The rear shell of a companion robot's right upper arm carries the servo that lifts the arm. Use the shoulder ball's centre as datum: rearward is +y, the body lies toward +x, and the front shell joins at y 0.

The lift servo's axis is y. Its horn face is at y 15 and screwed to a fixed fork leg; the case front is at y 12, with M2 threads at x ±6.5, z -20. The case hangs 24 mm below the axis and is 20 wide. The fork's stem is 12 wide and 18 high, and the arm lifts by 103° round it.

At z -62 the elbow axis runs along x. A 31 mm forearm barrel, 33 long, fits there, with a servo horn at x 17 (M2 threads at y ±6) and an 8 × 4 mm bush at x -17. A lead must pass from the lift servo to the elbow on the -x side.

The front shell has 1.7 mm screw pilots at x 14 and -18, z -31. Servo stall is 1 N m. Build 200 yearly, for indoor use in full view.

The servo must be fixed from outside, yet the shell should look clean and stay light. Printed PA12, smoothed and painted, allows deep screw wells in a 1.8 mm wall without side tools.

Two 7 mm pillars stand against the servo's face at y 12. Each keeps a 2.2 mm floor with a 2.3 mm hole, and a 4.6 mm well leads the screw in from behind. The wells end at y 14.2, level with the crease round the ball. With a 2.5 mm floor, the crease would take 0.3 mm off the lower half, and each screw head would bear on only the upper half. At stall, the screws hold the case by a couple: 13 mm apart, they take about 1,000 / 13 = 77 N each. On a 2.2 mm floor, an M2 screw then presses with 77 / (2 × 2.2) = 17.5 MPa, well below PA12's strength of some 45 MPa.

Two 7.5 mm posts meet the front shell. Their screws sit 2 mm from the seam in 5 mm wells, so short 6.5 mm tapping screws reach the pilots.

The ball has its half of the 13 mm stem slot, 156° long. Below, cheeks 34 mm apart hold the forearm, with one horn screw hole and half of the bush seat. An opening between x -6 and -14.5 lets the elbow lead through.

CAD program (FreeCAD, mm):

```python
"""Right arm back."""

import math
import FreeCAD as App
import Part
from FreeCAD import Vector

X, Y, Z = Vector(1, 0, 0), Vector(0, 1, 0), Vector(0, 0, 1)
SIDES = (1, -1)  # the robot's left, then its right
ENDS = (-1, 1)  # its front, then its rear


def pair(x, *rest):
    """A place on the left and its mirror image on the right."""
    return [(s * x, *rest) for s in SIDES]


THIN = 1.8
HORN_T = 3
HORN_R = 6
SERVO_HOLES = pair(6.5, -20)
BALL_R = 23.5
UPPER_ARM = 62
ELBOW_R = 15.5
LIFT_HORN = 15
ELBOW_HORN = 17
ARM_POSTS = ((-14, -31), (18, -31))
ARM_ROWS = [(-75, -25, 25, -22, 22, 2.8), (-58, -25, 26, -22, 22, 2.8), (-40, -24, 26, -22, 22, 2.7),
            (-22, -21, 26, -21, 21, 2.6), (-10, -16, 25, -19, 19, 2.5), (-3, -13, 24, -16, 16, 2.4)]


def block(xs, ys, zs):
    """A block between two values on each axis."""
    return Part.makeBox(*(b - a for a, b in (xs, ys, zs)), Vector(xs[0], ys[0], zs[0]))


def about(size, centre=0):
    return centre - size / 2, centre + size / 2


def rod(d, start, way, length):
    """A round solid from start along way."""
    return Part.makeCylinder(d / 2, length, start, way)


def sector(inner, outer, start, end):
    """Part of a ring between two angles, in the XZ plane."""
    def at(r, angle):
        return Vector(r * math.cos(math.radians(angle)), 0, r * math.sin(math.radians(angle)))

    middle = (start + end) / 2
    return Part.Face(Part.Wire([
        Part.Arc(at(outer, start), at(outer, middle), at(outer, end)).toShape(),
        Part.LineSegment(at(outer, end), at(inner, end)).toShape(),
        Part.Arc(at(inner, end), at(inner, middle), at(inner, start)).toShape(),
        Part.LineSegment(at(inner, start), at(outer, start)).toShape(),
    ]))


def section(z, x0, x1, y0, y1, n):
    """A full oval at height z: n = 2 is an ellipse, more is squarer."""
    points = []
    for k in range(24):
        c, s = math.cos(math.radians(15 * k + 90)), math.sin(math.radians(15 * k + 90))
        r = (abs(c) ** n + abs(s) ** n) ** (-1 / n)
        points.append(Vector((x0 + x1 + (x1 - x0) * r * c) / 2, (y0 + y1 + (y1 - y0) * r * s) / 2, z))
    curve = Part.BSplineCurve()
    curve.interpolate(Points=points, PeriodicFlag=True, Parameters=[float(k) for k in range(25)])
    return Part.Wire([curve.toShape()])


def even(rows, count):
    """Rows at even steps, on curves that pass through the given ones and never overshoot them."""
    steps = [math.hypot(b[0] - a[0], max(abs(v - u) for u, v in zip(a[1:5], b[1:5]))) for a, b in zip(rows, rows[1:])]
    rates = [[(v - u) / h for u, v in zip(a, b)] for a, b, h in zip(rows, rows[1:], steps)]
    slopes = [rates[0], *([2 * p * q / (p + q) if p * q > 0 else 0 for p, q in zip(a, b)] for a, b in zip(rates, rates[1:])), rates[-1]]
    out = []
    for i in range(count):
        s, k = i * sum(steps) / (count - 1), 0
        while k < len(steps) - 1 and s > steps[k]:
            s, k = s - steps[k], k + 1
        t, h = s / steps[k], steps[k]
        out.append([(1 + 2 * t) * (1 - t) ** 2 * a + t * (1 - t) ** 2 * h * p + t * t * (3 - 2 * t) * b + t * t * (t - 1) * h * q
                    for a, b, p, q in zip(rows[k], rows[k + 1], slopes[k], slopes[k + 1])])
    return out


def sculpt(rows, wall=0):
    """A smooth solid through rows (z, x0, x1, y0, y1, n). With wall: the room inside it, open at the first row."""
    rows = even(rows, 2 * len(rows))
    if wall:
        inner, signs = [], (-1, 1, -1, 1)
        for k, row in enumerate(rows):
            a, b = rows[max(k - 1, 0)], rows[min(k + 1, len(rows) - 1)]
            growth = [sign * (b[i] - a[i]) / (b[0] - a[0]) for i, sign in enumerate(signs, 1)]
            shift = wall * math.sin(math.atan(sum(growth) / 4)) if k else math.copysign(0.5, a[0] - b[0])
            inner.append([row[0] + shift, *(v + sign * (g * shift - wall * math.hypot(1, g)) for v, sign, g in zip(row[1:5], signs, growth)), row[5]])
        rows = inner
    return Part.makeLoft([section(*row) for row in rows], True, False, False, 8)


def ball_form(inset):
    """The shoulder ball: a barrel about Y with nearly spherical ends."""
    ball = rod(2 * (BALL_R - inset), Vector(0, inset - 24, 0), Y, 48 - 2 * inset)
    return ball.makeFillet(19 - inset, [e for e in ball.Edges if isinstance(e.Curve, Part.Circle)])


def upper_arm_form(inset):
    """The ball and the arm below it, with a crease round the ball in front and behind."""
    form = sculpt(ARM_ROWS, inset)
    for e in ENDS:
        form = form.cut(rod(2 * (BALL_R + 0.3 + inset), Vector(0, e * (14.2 - inset), 0), Y * e, 20))
    if inset:
        form = form.cut(block(about(80), about(80), (-90, ELBOW_R + 3 - UPPER_ARM)))
        form = form.cut(block(about(80), about(80), (-8, 10)))
    return form.fuse(ball_form(inset))


def make_left_arm_back():
    elbow = Vector(0, 0, -UPPER_ARM)
    room = upper_arm_form(THIN)
    for x, z in ARM_POSTS:
        room = room.cut(rod(7.5, Vector(x, 0, z), Y, 30))
    for x, z in SERVO_HOLES:
        room = room.cut(rod(7, Vector(x, LIFT_HORN - HORN_T, z), Y, 12))

    cuts = [room]
    slot = sector(18, 30, 43, 199).translated(Vector(0, -6.5, 0))
    cuts.append(slot.extrude(Vector(0, 13, 0)))
    # The elbow's fork
    cuts.append(rod(2 * ELBOW_R + 1.4, elbow - X * ELBOW_HORN, X, 2 * ELBOW_HORN))
    cuts.append(block(about(2 * ELBOW_HORN), about(80), (-90, -UPPER_ARM)))
    cuts.append(block((6, 14.5), (-4, 13), (8 - UPPER_ARM, 21 - UPPER_ARM)))  # cable way
    cuts.append(rod(8, elbow + X * ELBOW_HORN, X, 4.2))
    cuts.append(rod(2.3, elbow + Vector(-ELBOW_HORN, HORN_R, 0), -X, 3))
    cuts.append(rod(4.6, elbow + Vector(-ELBOW_HORN - 2.5, HORN_R, 0), -X, 10))
    for x, z in SERVO_HOLES:
        cuts.append(rod(2.3, Vector(x, LIFT_HORN - HORN_T, z), Y, 2.5))
        cuts.append(rod(4.6, Vector(x, LIFT_HORN - 0.8, z), Y, 12))  # the wells end level with the crease
    for x, z in ARM_POSTS:
        cuts.append(rod(2.5, Vector(x, 0, z), Y, 2))
        cuts.append(rod(5, Vector(x, 2, z), Y, 30))

    arm = upper_arm_form(0)
    for tool in cuts:
        arm = arm.cut(tool)
    return arm.removeSplitter().common(block(about(80), (0, 40), (-90, 40)))


piece = make_left_arm_back()

result = piece.mirror(Vector(0, 0, 0), X)
Part.show(result)
```
